On each side of a drone, this piece carries a satellite antenna on the arm and steadies the parachute's collar. Take x outward from the centre and z up from the arm's axis. The arm is a 38 mm tube with M4 rivet nuts on top at x = 183 and 249, their flanges at z = 19.8; a hull stub, 41 mm across at its end, covers it up to x = 176. The collar is a dome of 100 mm radius at z = 65, with an M4 thread at x = 97, z = 85, in the top of a lug 12 mm wide that stands out to x = 103. Between collar and stub the body's lid slopes down under the piece, through x = 98, z = 57, then x = 112, z = 50, to x = 128, z = 34; the antenna's lead enters it at x = 112, y = 11. The antenna is 40 mm across, weighs 30 g and stands at x = 219, z = 28, on two M3 screws from below at ±12 mm along x. Its 2.5 mm lead must run hidden to the body. A 4 mm parachute strop is stowed along both flanks and must tear free when it pulls. Outdoor use; 80 a year.

The shape has to follow a dome at one end and a tube at the other, with a hidden passage between. Sintered PA12 makes that in one piece without tooling.

From the collar a rounded ridge, 44 mm wide, sweeps down to the arm. It is hollow underneath with 2.2 mm walls, which saves weight and hides the antenna's lead. Under the antenna only about 9 mm of height is left above the tube, and the screws sit there, so from x = 160 outward it is solid except for a 6 mm channel for the lead.

A skirt spreads the inner end over the dome. Cheeks reach down beside the tube with 0.85 mm clearance and deepen the thin neck. The antenna's screw heads are sunk from below.

Four clips have 5 mm holes with 3 mm slits. Only the upper two, at x = 106, hold the strop: on its way down to the root of the arm it passes the holes of the lower two, at x = 135, by about 14 mm. Those two do nothing and should be left off before the piece is made. The 4 mm cord stays put in flight and pulls out through the slit under load.

CAD program (CadQuery, mm):

```python
"""Saddle."""

import cadquery as cq

BEARINGS = (0, 60, 120, 180, 240, 300)
SIDE_ARMS = (0, 180)
M3_CLEAR = 3.4
M4_CLEAR = 4.5
STUB_END = {a: 176 if a in SIDE_ARMS else 235 for a in BEARINGS}
STUB_TIP_D = 41
LID_ROWS = [(34, 128, 209), (41, 123, 202), (50, 112, 186), (57, 98, 162), (62, 80, 132), (65, 59, 97)]
COVER_PLAY = 0.1
LID_TOP = LID_ROWS[-1][0]
COAX_Y = 11
TUBE_D = 38
COLLAR_Z = LID_TOP + COVER_PLAY
COLLAR_PROFILE = [(100, COLLAR_Z), (94, 80), (81, 98), (61, 113)]
SADDLE_W, SADDLE_EDGE, SADDLE_WALL, SADDLE_BLEND, SKIRT_W = 44, 12, 2.2, 8, 62
SADDLE_TOP = [(78, 91), (104, 89), (121, 82), (138, 70), (152, 56), (165, 40), (176, 30.5), (192, 27)]
SADDLE_UNDER = [(76, 66), (98, 59), (113, 52), (125, 43), (135, 35), (147, 27), (162, 23.5), (182, 22)]
CHEEK_X, CHEEK_Z = 150, 13
RIVET_NUTS, RIVET_FLANGE = (183, 249), 0.8
SADDLE_Z = TUBE_D / 2 + RIVET_FLANGE
LUG_X, LUG_Z, LUG_SEAT = 97, 85, 3
GNSS_X, GNSS_Z, GNSS_SCREW_X = 219, 28, 12
SADDLE_SOLID, GNSS_SEAT = (160, GNSS_X + 1), 3.2
GNSS_SCREWS = [(GNSS_X - GNSS_SCREW_X, 0), (GNSS_X + GNSS_SCREW_X, 0)]
CORD_CLIPS, CLIP_Y, CORD_D = [(106, 71), (135, 50)], 25, 4


def rounded(w, h, r, height, at):
    return (
        cq.Workplane("XY", origin=at)
        .box(w, h, height, centered=(True, True, False))
        .edges("|Z")
        .fillet(r)
    )


def block(xs, ys, zs):
    return cq.Workplane("XY", origin=(min(xs), min(ys), min(zs))).box(
        *(abs(v[1] - v[0]) for v in (xs, ys, zs)), centered=False
    )


def studs(places, d, height):
    return cq.Workplane("XY").pushPoints(places).cylinder(height, d / 2, centered=(True, True, False))


def bores(places, d, depth):
    """Round holes that run down the z axis of each place."""
    return studs([(x, y, z - depth) for x, y, z in places], d, depth)


def level(points, z):
    return [(x, y, z) for x, y in points]


def collar_dome(inset):
    profile = [(r - inset * f, z - inset * g) for (r, z), (f, g) in zip(COLLAR_PROFILE, ((1, 0), (0.9, 0.4), (0.7, 0.7), (0.4, 0.9)))]
    return (
        cq.Workplane("XZ")
        .spline(profile)
        .lineTo(0, profile[-1][1])
        .lineTo(0, COLLAR_Z)
        .close()
        .revolve(360, (0, 0, 0), (0, 1, 0))
    )


def saddle_ridge(inset, end):
    """The saddle's rounded back, set in by a wall."""
    top = [(x - inset * f, z - inset * g) for (x, z), (f, g) in zip(SADDLE_TOP, ((0, 1), (0.2, 1), (0.5, 0.9), (0.7, 0.8), (0.8, 0.7), (0.8, 0.7), (0.5, 0.9), (0, 1)))]
    return (
        cq.Workplane("XZ")
        .spline(top, tangents=[(1, 0), (1, 0)])
        .lineTo(end, top[-1][1])
        .lineTo(end, 0)
        .lineTo(top[0][0], 0)
        .close()
        .extrude(SADDLE_W / 2 - inset, both=True)
        .edges()
        .filter(lambda e: e.BoundingBox().zmin > 1 and e.BoundingBox().xlen > 1)
        .fillet(SADDLE_EDGE - inset)
    )


def saddle_cheeks():
    """They reach down over the arm, and deepen the saddle's neck."""
    stub_x = STUB_END[0] + 0.5
    tip = cq.Solid.makeCone(
        STUB_TIP_D / 2 + 0.5, STUB_TIP_D / 2 + 4.5, 40, cq.Vector(stub_x, 0, 0), cq.Vector(-1, 0, 0)
    )
    return (
        cq.Workplane("XZ")
        .polyline([(CHEEK_X, 30), (CHEEK_X, 23), (CHEEK_X + 20, CHEEK_Z), (GNSS_X - 20, CHEEK_Z), (GNSS_X, SADDLE_Z + 1), (GNSS_X, 23), (175, 24)])
        .close()
        .extrude(SADDLE_W / 2 + 0.3, both=True)
        .cut(block((0, GNSS_X), (-COAX_Y - 4, COAX_Y + 4), (0, 40)))
        .cut(cq.Workplane("YZ", origin=(stub_x, 0, 0)).circle(TUBE_D / 2 + 0.3).extrude(80))
        .cut(cq.Workplane(obj=tip))
    )


outside, cheeks = saddle_ridge(0, GNSS_X), saddle_cheeks()
# hollow underneath, but solid at its low end save for the way of the antenna lead
hollow = saddle_ridge(SADDLE_WALL, GNSS_X)
for side in ((-SADDLE_W, COAX_Y - 3), (COAX_Y + 3, SADDLE_W)):
    hollow = hollow.cut(block(SADDLE_SOLID, side, (0, LUG_Z + 5)))

underside = (
    cq.Workplane("XZ")
    .spline(SADDLE_UNDER)
    .lineTo(SADDLE_UNDER[-1][0] + 1, SADDLE_Z)
    .lineTo(270, SADDLE_Z)
    .lineTo(270, -1)
    .lineTo(SADDLE_UNDER[0][0], -1)
    .close()
    .extrude(40, both=True)
)


def in_blend(e):
    middle = e.positionAt(0.5)
    return (
        e.geomType() == "BSPLINE"
        and LUG_X - 12 < middle.x < LUG_X + 3
        and 1 < abs(middle.y) < SADDLE_W / 2 + 0.1
        and e.Length() < 30
    )


# the ridge blends into a skirt that lies on the collar
saddle = (
    rounded(34, SKIRT_W, 3, 40, (LUG_X, 0, COLLAR_Z))
    .intersect(collar_dome(-1.5))
    .union(outside)
    .edges()
    .filter(in_blend)
    .fillet(SADDLE_BLEND)
)
clips = (
    cq.Workplane("XY")
    .pushPoints([(x, s * (CLIP_Y - 2), z) for x, z in CORD_CLIPS for s in (-1, 1)])
    .box(11, 13, 11)
)
seats = [(RIVET_NUTS[0], 0, GNSS_Z), (LUG_X, 0, LUG_Z + LUG_SEAT)]
saddle = (
    saddle.union(studs([(GNSS_X, 0, SADDLE_Z)], SADDLE_W + 1, GNSS_Z - SADDLE_Z))
    .union(rounded(26, 15, 7, 3.2, (RIVET_NUTS[1] - 5, 0, SADDLE_Z)))
    .union(clips)
    .cut(hollow)
    .cut(underside)
    .union(cheeks)
    .cut(bores(level(GNSS_SCREWS, GNSS_Z - GNSS_SEAT), 7, 10))
    .union(studs([(RIVET_NUTS[0], 0, SADDLE_Z)], 11, GNSS_Z - SADDLE_Z))
    .union(studs([(LUG_X, 0, LUG_Z)], 11, LUG_SEAT + 1))
    .cut(collar_dome(-0.3))
    .cut(bores([(0, 0, COLLAR_Z + 0.5)], 2 * (COLLAR_PROFILE[0][0] + 0.5), 20))
    .cut(studs(seats, 9.5, 8))
    .cut(bores([*seats, (RIVET_NUTS[1], 0, GNSS_Z)], M4_CLEAR, 10))
    .cut(bores(level(GNSS_SCREWS, GNSS_Z), M3_CLEAR, GNSS_SEAT))
    .cut(rounded(16, 7, 3, GNSS_Z - SADDLE_Z, (GNSS_X - 4, COAX_Y, SADDLE_Z)))
)
# the clips only stow the strop, which pulls out through their slits
for x, z in CORD_CLIPS:
    for s in (-1, 1):
        saddle = saddle.cut(bores([(x, s * CLIP_Y, z + 6)], CORD_D + 1, 12)).cut(
            block((x - 1.5, x + 1.5), (s * CLIP_Y, s * SADDLE_W), (z - 6, z + 6))
        )

result = saddle
```
